This is the upper, visible part of a fold-down door on a bench instrument, 200 a year. Heights are from the bench, depths from the band's front face.

It fills the front between heights 82 and 155, flush with side panels 360 apart outside whose front edges stand 31 back. A lid closes 1 mm above it. The lower door panel is welded on below: its top is at 81.8 and its face 21 back there. Two hinge plates, 1.9 thick at 155 either side of centre, are welded behind the front.

Inside each end, at height 135, an angle is spot-welded that meets a 14 N magnet 26.5 back. The angle's leg runs 22 mm forward from there.

A printed finger scoop slides down into the top edge at the centre. Its groove is 1.4 wide, with a floor of radius 90.9 centred 77 above the band's top, and 87.6 across. Users pull there with about 24 N. The finish must match painted steel.

Painted steel neighbours, welded attachments and 200 a year point to one folded blank: 1.2 mm DC01, laser-cut, then powder-coated after welding.

Flanges on all four edges stiffen the 360 × 73 front. The end returns are 30 deep. That leaves 1 mm to the side panels and gives the magnet angles their full leg to be welded to. The soffit is 26 deep, enough to bridge the 21 step and cover the lower panel's top edge. The top lip is 14 deep and closes the view under the lid.

The returns are bent first, then lip and soffit between them. The lip stops 3.2 short of each end, clear of the returns' bends.

The scoop's cut-out has a radius of 91, which leaves 0.1 to its groove, and goes 14 mm down. Its sides are straight and 88 apart, so the scoop can slide in from above. The cut runs through the lip as well.

The part in CadQuery (millimetres):

```python
"""Door band."""

import cadquery as cq

SKIN = 1.21
RELIEF = 3.2  # a flange ends this far short of a corner that another bend runs through
SEAM = 1.3  # a wall ends this far short of the outside of the wall that covers its edge
HALF = 180
Z_BAND = 82
Z_SEAM = 155
SIDE_X = 31
DOOR_GAP = 1
BAND_LIP = 14
BAND_SHELF = 26
RECESS_R = 93.5
RECESS_DROP = 16.5
RECESS_Z = Z_SEAM - RECESS_DROP + RECESS_R
RECESS_CUT, RECESS_NOTCH = RECESS_R - 2.5, 44
BEND = 2 * SKIN  # outside radius of a bend


def both_sides(corners):
    """A symmetric outline from the corners of its left half."""
    return [*corners, *((x, -y) for x, y in reversed(corners))]


def block(x, depth, half, z0, z1):
    """A box from x forward, symmetric in y."""
    return (
        cq.Workplane("XY", origin=(x, 0, z0))
        .box(depth, 2 * half, z1 - z0, centered=(False, True, False))
    )


deep, inner = SIDE_X - DOOR_GAP, HALF - RELIEF

# back wall and cheeks
band = (
    block(0, deep, HALF, Z_BAND, Z_SEAM)
    .edges("|Z and <X").fillet(BEND)
    .cut(block(SKIN, deep, HALF - SKIN, Z_BAND, Z_SEAM).edges("|Z and <X").fillet(SKIN))
)

# the back wall stops where the lip and the shelf bend away from it
band = band.cut(
    cq.Workplane("YZ")
    .pushPoints([(0, Z_BAND + BEND / 2), (0, Z_SEAM - BEND / 2)])
    .rect(2 * (HALF - BEND), BEND)
    .extrude(BEND)
)

# lip and shelf, cut to their outlines from one bent channel
channel = (
    block(0, BAND_SHELF, HALF, Z_BAND, Z_SEAM)
    .edges("|Y and <X").fillet(BEND)
    .cut(
        block(SKIN, BAND_SHELF, HALF, Z_BAND + SKIN, Z_SEAM - SKIN)
        .edges("|Y and <X").fillet(SKIN)
    )
)
lip = channel.intersect(block(0, BAND_LIP, inner, Z_SEAM - BEND, Z_SEAM))

shelf_end = inner + (HALF - SEAM - inner) * BEND / 8
shelf = channel.intersect(
    cq.Workplane("XY", origin=(0, 0, Z_BAND))
    .polyline(both_sides([
        (0, shelf_end), (BEND, shelf_end), (8, HALF - SEAM), (BAND_SHELF, HALF - SEAM),
    ]))
    .close()
    .extrude(BEND)
)
band = band.union(lip).union(shelf)

# recess
recess = (
    cq.Workplane("YZ")
    .center(0, RECESS_Z)
    .circle(RECESS_CUT)
    .extrude(BAND_LIP)
    .intersect(block(0, BAND_LIP, RECESS_NOTCH, 0, RECESS_Z))
)

result = band.cut(recess)
```
